Each pole of our withdrawable 2000 A breaker needs a lower plug conductor, 9,000 a year.

Datum: front face of the pole housing's rear wall, on the conductor's axis.

- The wall is 7 mm thick, with a 60.6 x 20.6 mm window and four 6.6 mm holes on 40 x 34 mm.
- Eight braids, 5.6 mm wide at 6.2 mm pitch and 16 mm high, are welded on 14 mm in front of the wall.
- Behind it, a transformer and its cover leave a 61 x 21 mm opening from 16 to 42 mm.
- Twenty sprung fingers grip two flat faces 20 mm apart, between 83 and 88 mm. They must keep full contact over the first 5 mm of withdrawal.
- Nothing may reach beyond 103 mm.

It carries 2000 A at no more than 2 A/mm², and 50 kA for 1 s. At an 80 kA fault's 176 kA peak the upper conductor, 112 mm above, pushes it down with 2·10⁻⁷ x 176,000²/0.112 = 55 N/mm.

The brief asks for a tall head for braids and screws, and a slim bar that plugs in. I forge it in ETP copper. Milled from a 60 x 46 x 110 block, each would lose about 1.4 kg as chips, too much at 9,000 a year.

- **Bar:** 60 x 20 mm, about 1190 mm², so 2000 A gives 1.7 A/mm².
- **Parting:** the dies part at mid-height. The 3 degree draft then falls on the edges, and the two gripped faces stay parallel.
- **Head:** 60 x 46 x 14 mm, milled front and rear. The M6 threads lie 17 mm above and below the axis, clear of the window and of the braids' 16 mm band.
- **Tip:** it ends 96 mm behind the datum. A 3 x 2 mm bevel spreads the fingers, and the flats run 5 mm past their grip.
- **Bending:** with no help from the fingers, 55 x 96²/2 over 3970 mm³ is 64 MPa at the wall. Whether it stays straight is to be tested.

Silver plating keeps the contact faces from oxidising.

CAD program (CadQuery, mm):

```python
"""Lower stub. The brief's datum, the front face of the housing's rear wall, is at y = 222 (CELL_BACK); y runs to the rear, z upward."""

import cadquery as cq

SIDES = (1, -1)  # right, left
FORGE_DRAFT = 3
BAR_W, BAR_T = 60, 20
STUB_END = 318  # the flats end 3 before it, so the fingers keep their full grip for 5 of withdrawal
CELL_BACK = 222
HEAD_Y = 208
HEAD_H = 46
STUB_SCREW_X, STUB_SCREW_Z = 20, 17
STUB_SCREWS = [(s * STUB_SCREW_X, k * STUB_SCREW_Z) for s in SIDES for k in SIDES]


def drafted_block(y0, y1, height):
    """A block on the middle plane, as wide as the bar, that narrows upwards."""
    return (
        cq.Workplane("XY")
        .center(0, (y0 + y1) / 2)
        .rect(BAR_W, y1 - y0)
        .extrude(height, taper=FORGE_DRAFT)
    )


def stub_forging():
    """A stub, drafted from its middle plane."""
    lead_in = (
        cq.Workplane("YZ")
        .polyline([(STUB_END - 6, BAR_T / 2 + 2), (STUB_END, BAR_T / 2 - 2), (STUB_END, BAR_T)])
        .close()
        .extrude(BAR_W, both=True)
    )
    bar = drafted_block(CELL_BACK - 2, STUB_END, BAR_T / 2).cut(lead_in)
    head = drafted_block(HEAD_Y - 2.3, CELL_BACK + 2.3, HEAD_H / 2)
    return bar.union(head).mirror("XY", union=True)


# milled faces of the head
front = cq.Workplane("YZ").center(HEAD_Y - 1.5, 0).rect(3, 2 * HEAD_H).extrude(BAR_W, both=True)
back = (
    cq.Workplane("YZ")
    .pushPoints([(CELL_BACK + 1.5, s * (BAR_T / 2 + HEAD_H) / 2) for s in SIDES])
    .rect(3, HEAD_H - BAR_T / 2)
    .extrude(BAR_W, both=True)
)

screw_holes = (
    cq.Workplane("XZ", origin=(0, CELL_BACK, 0))
    .pushPoints(STUB_SCREWS)
    .circle(6 / 2)
    .extrude(CELL_BACK - HEAD_Y)
)

result = stub_forging().cut(front).cut(back).cut(screw_holes)
```
